A wall printer's mast travels along two horizontal aluminium rails on grooved rollers. This is the roller.

- Rail: an anodised ridge with 90° flanks, 8 mm wide, its crest cut to a 2 mm flat. The roller's axis is 14 mm from that flat.
- Bearings: two sealed 608 (8 x 22 x 7 mm) on an M8 axle, with a 1.6 mm spacer between their inner rings.
- Load: up to 200 N radially and 30 N along the axle, at 100 mm/s.
- It must run quietly, guide sideways and not wear the anodising.
- Room: 18 mm radius about the axis, and 10 mm to each side of the ridge's middle.
- Plaster dust is likely.
- 1,600 a year.

Quiet running on anodised aluminium, without wearing it, points to acetal. At 200 N the load is light for it.

The roller is 33 mm in diameter and 15.6 mm wide, with a 90° groove that matches the ridge. The groove's root is cut to 13.7 mm radius. The crest lies at 14 mm, so it clears the root by 0.3 mm and only the flanks carry. They also take the 30 N sideways.

The two bearings press into 21.92 mm seats, 0.08 mm under their size, against a central web. The web is 1.6 mm thick, the same as the spacer, so inner and outer rings line up. Its 19 mm bore supports the outer rings and stays clear of the inner ones. About 2.7 mm of acetal remains between groove and seat.

It is turned from bar. Groove and first seat are cut in one chucking, so they run true to each other; the second seat follows in soft jaws.

The part in CadQuery (millimetres):

```python
"""Roller."""

import cadquery as cq

ROLLER_D = 33
ROLLER_W = 15.6
ROLLER_VEE = 13
ROLLER_ROOT = 0.7
BEARING_608 = (8, 12.5, 22, 7)


def turned(profile):
    """Revolves (radius, z) corners about z."""
    return cq.Workplane("XZ").polyline(profile).close().revolve(360, (0, 0), (0, 1))


ROLLER_SEAT, ROLLER_WEB_D = BEARING_608[2] - 0.08, 19  # two 608 bearings are pressed in against a web

rim, side, web = ROLLER_D / 2, ROLLER_W / 2, ROLLER_W / 2 - BEARING_608[3]
half = [(ROLLER_VEE + ROLLER_ROOT, ROLLER_ROOT), (rim, rim - ROLLER_VEE), (rim, side - 0.5), (rim - 0.5, side),
        (ROLLER_SEAT / 2 + 0.4, side), (ROLLER_SEAT / 2, side - 0.4), (ROLLER_SEAT / 2, web), (ROLLER_WEB_D / 2, web)]
roller = turned(half + [(r, -z) for r, z in reversed(half)])

result = roller
```
